A refrigerant receiver lies low in the base of an outdoor chiller, on two equal supports that are also used to lift it in.

- Receiver: level steel cylinder, 325 mm in diameter, about 66 kg empty and 105 kg full.
- Base: two steel bars, 50 mm wide, square to the receiver. Its axis is 185 mm above their top. Each bar has two tapped M10 holes on its centre line, 180 mm either side of the receiver's axis.
- The bolts are driven from above, with the receiver in place.
- Lifting: slings at both sides of each support. Two of the four points must be able to carry the empty receiver.
- Transport: 0.5 g along the receiver's axis, full, shared by both supports.
- The supports may be welded to the receiver.
- Quantity: 240 a year, exposed to rain.

Support and lifting points can be one piece here, because the plate has to reach out past the receiver to its bolts anyway. It is laser-cut from 4 mm S235, folded once, welded to the receiver and painted.

The upright is 55 mm high, with an arc 195 mm wide cut for the shell, whose underside is only 22.5 mm above the bar. So short a web can be thin: 258 N from the truck at 55 mm is 14 N m, or 27 MPa over the arc's width. It stands over the bar's edge, so the receiver's weight doesn't bend the 50 mm foot.

At each end the upright rises into a loop 135 mm high, with an opening of 56 × 83 mm for a sling. Its rim is 12 mm wide. With 324 N in the middle of the top, taken as a straight beam, it sees 324 × 56 / 4 / 96 = 47 MPa. The loop stays about 17 mm clear of the receiver.

The part in CadQuery (millimetres):

```python
"""Receiver saddle. With a sling loop at each end."""

import cadquery as cq

SKID_HIGH = 200
RECEIVER_Z = 385
RECEIVER_D = 325
RECEIVER_BOLT = 180
EAR_X = 200
EAR_WIDE = 80
EAR_HIGH = 135
EAR_RIM = 12
BRACKET_T, BRACKET_FOOT = 4, 25
BOTH = (1, -1)


def saddle(d, axis_z, wide, t, foot, bolt_x, bolt_d):
    """A folded saddle for a vessel along y; the origin lies between its bolts."""
    high = axis_z - SKID_HIGH - 0.4 * d
    inner, outer = t, 2 * t
    plate = (
        cq.Workplane("YZ")
        .moveTo(-foot, high)
        .lineTo(-foot, outer)
        .tangentArcPoint((outer, -outer))
        .lineTo(25, 0)
        .lineTo(25, t)
        .lineTo(outer - foot, t)
        .tangentArcPoint((-inner, inner))
        .lineTo(t - foot, high)
        .close()
        .extrude(wide / 2, both=True)
    )
    vessel = cq.Workplane("XZ").center(0, axis_z - SKID_HIGH).circle(d / 2).extrude(foot)
    bolts = (
        cq.Workplane("XY")
        .pushPoints([(s * bolt_x, 0) for s in BOTH])
        .circle(bolt_d / 2)
        .extrude(t)
    )
    return plate.cut(vessel).cut(bolts)


def loops(wide, low, top):
    return (
        cq.Workplane("XZ", origin=(0, -BRACKET_FOOT, 0))
        .pushPoints([(s * EAR_X, (low + top) / 2) for s in BOTH])
        .slot2D(top - low, wide, 90)
        .extrude(-BRACKET_T)
    )


result = (
    saddle(RECEIVER_D, RECEIVER_Z, 2 * EAR_X + EAR_WIDE, BRACKET_T, BRACKET_FOOT, RECEIVER_BOLT, 11)
    .union(loops(EAR_WIDE, EAR_RIM, EAR_HIGH))
    .cut(loops(EAR_WIDE - 2 * EAR_RIM, EAR_WIDE / 2, EAR_HIGH - EAR_RIM))
)
```
